A top-opening case needs a stiff frame round the mouth of its plastic tub, to carry latches and hinges when the packed case, 285 N with its factor, hangs from the lid. From the case's centre and down from the seam, the tub's 2.5 mm wall begins at 14.5 mm and follows 450 x 230 mm with 24 mm corners, a rear channel (y = 67, x = ±96, widening to ±102 at the rear) and two front recesses 7 mm deep at x = ±119, flat for ±22.5 mm. The lid's frame brings a tongue 1 mm thick and 2.3 mm long, just inside the line of the wall's outer face, which must press on a soft seal; 4 mm rivets sit 20.5 mm down at front x = ±25, ±73, ±174, sides y = 0, ±55, the corners, rear x = ±147, ±173 and channel x = ±8, ±22, with 3.9 mm screws at ±42, ±74 and M3 latch screws at x = ±119 ±7.5, for 30,000 cases a year.

One section all the way round suits an extrusion, here 6063 aluminium. It does three jobs in 26.5 x 4 mm: a 1.4 mm band outside the tub takes the rivets, a ledge covers the edge of the plastic, and a rail at the seam holds a groove 2 mm wide and 6 mm deep. A 6 mm sponge strip fills the groove, and the tongue squeezes it by 2.3/6 = 38%. Walls are 0.9 to 1.4 mm, even enough to extrude well.

The tightest bends are 16 mm in radius. In a section 4 mm deep they stretch the outside by about 2/16 = 12%, too much for hardened metal. The hoop is bent soft, then aged to T6, drilled and anodised.

Its ends meet in the rear channel with a 1.5 mm gap, so that it can be drawn tight round a tub that comes out slightly small. A 1.2 mm steel plate inside the tub, on the rivets at x = ±8 and ±22, then joins the ends, and sealant fills the gap.

CAD program (FreeCAD, mm):

```python
"""Lower hoop, drawn upside down: z = 0 is the seam, and z runs down the tub."""

import math
import FreeCAD as App
import Part
from FreeCAD import Vector

WIDTH, DEPTH, CORNER = 450, 230, 24
RIVET_HOLE = 4.2
M3_HOLE = 3.4
NOTCH_X, NOTCH_Y, NOTCH_LEAN = 96, 67, 6  # the rear channel: half its width, its y, and how far each side leans out to the rear
LATCH_X = 119
POCKET_DEEP = 7
RIM, ROW, BAND, BAND_WALL = 14.5, 20.5, 26.5, 1.4  # shell edge, rivet row and hoop edge, from the seam
BEND, JOG_IN, JOG_OUT = 16, 22.5, 31.5  # the hoops sweep gently into the latch pockets
GROOVE = (-1.6, 0.4)
GASKET = 6
BUTT = 1.5
FRONT_RIVETS, SIDE_RIVETS = (25, 73, 174), 55
SPLICE_RIVETS, BRACKET_SCREWS, HINGE_X, HINGE_RIVETS = (8, 22), (42, 74), 160, 13
LATCH_HOLES = 7.5
SIDES = (-1, 1)


def outline(corners):
    """A line from the first to the last of corners (x, y) or (x, y, radius)."""
    edges = []
    last = Vector(*corners[0][:2])
    for before, corner, after in zip(corners, corners[1:], corners[2:]):
        point = Vector(*corner[:2])
        if len(corner) == 2:
            edges.append(Part.LineSegment(last, point).toShape())
            last = point
            continue
        radius = corner[2]
        back = (Vector(*before[:2]) - point).normalize()
        ahead = (Vector(*after[:2]) - point).normalize()
        half_angle = back.getAngle(ahead) / 2
        trim = radius / math.tan(half_angle)
        start, end = point + back * trim, point + ahead * trim
        middle = point + (back + ahead).normalize() * (radius / math.sin(half_angle) - radius)
        edges.append(Part.LineSegment(last, start).toShape())
        edges.append(Part.Arc(start, middle, end).toShape())
        last = end
    edges.append(Part.LineSegment(last, Vector(*corners[-1][:2])).toShape())
    return Part.Wire(edges)


def on_rim(x, y, turn):
    """A place on the hoop's rivet row, z outward; turn is 0 at the front and 180 at the rear."""
    return (App.Placement(Vector(x, y, ROW), App.Rotation(Vector(0, 0, 1), turn))
            * App.Placement(Vector(0, -BAND_WALL, 0), App.Rotation(Vector(1, 0, 0), 90)))


INSET = CORNER * (1 - math.cos(math.radians(45)))
PLAIN_SPOTS = ([on_rim(s * x, -DEPTH / 2, 0) for s in SIDES for x in FRONT_RIVETS]
               + [on_rim(s * WIDTH / 2, t * SIDE_RIVETS, s * 90) for s in SIDES for t in SIDES])
CORNER_SPOTS = [on_rim(s * (WIDTH / 2 - INSET), t * (DEPTH / 2 - INSET), s * (90 + t * 45)) for s in SIDES for t in SIDES]
STAY_SPOTS = [on_rim(s * WIDTH / 2, 0, s * 90) for s in SIDES]
HINGE_SPOTS = [on_rim(s * HINGE_X + t * HINGE_RIVETS, DEPTH / 2, 180) for s in SIDES for t in SIDES]
SPLICE_SPOTS = [on_rim(s * x, NOTCH_Y, 180) for s in SIDES for x in SPLICE_RIVETS]
NOTCH_SPOTS = [on_rim(s * x, NOTCH_Y, 180) for s in SIDES for x in BRACKET_SCREWS]
LATCH_SPOTS = [on_rim(s * LATCH_X + t * LATCH_HOLES, POCKET_DEEP - DEPTH / 2, 0) for s in SIDES for t in SIDES]
RIM_SPOTS = PLAIN_SPOTS + CORNER_SPOTS + STAY_SPOTS + HINGE_SPOTS + SPLICE_SPOTS + NOTCH_SPOTS


def drill_rim(hoop, spots, d=RIVET_HOLE):
    drills = [Part.makeCylinder(d / 2, 7, spot.multVec(Vector(0, 0, -6)), spot.Rotation.multVec(Vector(0, 0, 1)))
              for spot in spots]
    return hoop.cut(drills)


def rim_path():
    """The line of the shells' rims, from the butt joint at the rear and back to it."""
    jog = [(JOG_OUT, 0), (JOG_IN, POCKET_DEEP), (-JOG_IN, POCKET_DEEP), (-JOG_OUT, 0)]
    half = [(NOTCH_X, NOTCH_Y, BEND), (NOTCH_X + NOTCH_LEAN, DEPTH / 2, BEND), (WIDTH / 2, DEPTH / 2, CORNER),
            (WIDTH / 2, -DEPTH / 2, CORNER), *[(LATCH_X + x, y - DEPTH / 2, BEND) for x, y in jog]]
    corners = half + [(-x, y, r) for x, y, r in half[::-1]]
    return outline([(BUTT / 2, NOTCH_Y), *corners, (-BUTT / 2, NOTCH_Y)])


def hoop_section():
    """x outward from the shell's face, y from the seam: rivet band, crease and rounded rail."""
    face = [(1.4, 0, 0.7), (1.4, 8, 12), (-1.3, 12.4), (-1.3, RIM - 1.1), (BAND_WALL, RIM - 1.1, 0.5), (BAND_WALL, BAND, 0.8),
            (0, BAND), (0, RIM), (-2.6, RIM), (-2.6, 12), (0.1, 7.6)]
    groove = [(0.1, GASKET + 1.1), (-2.6, GASKET + 1.1), (-2.6, 0), (GROOVE[0], 0), *[(x, GASKET) for x in GROOVE], (GROOVE[1], 0)]
    corners = face + groove
    return outline(corners[-1:] + corners)


section = hoop_section()
# stand the section up at the butt joint: its x along y, its y along z
section.Placement = App.Placement(Vector(BUTT / 2, NOTCH_Y, 0), App.Rotation(Vector(1, 1, 1), 120))

p = rim_path().makePipeShell([section], True, False)
p = drill_rim(p, RIM_SPOTS)
p = drill_rim(p, LATCH_SPOTS, M3_HOLE)

result = p.removeSplitter()
Part.show(result)
```
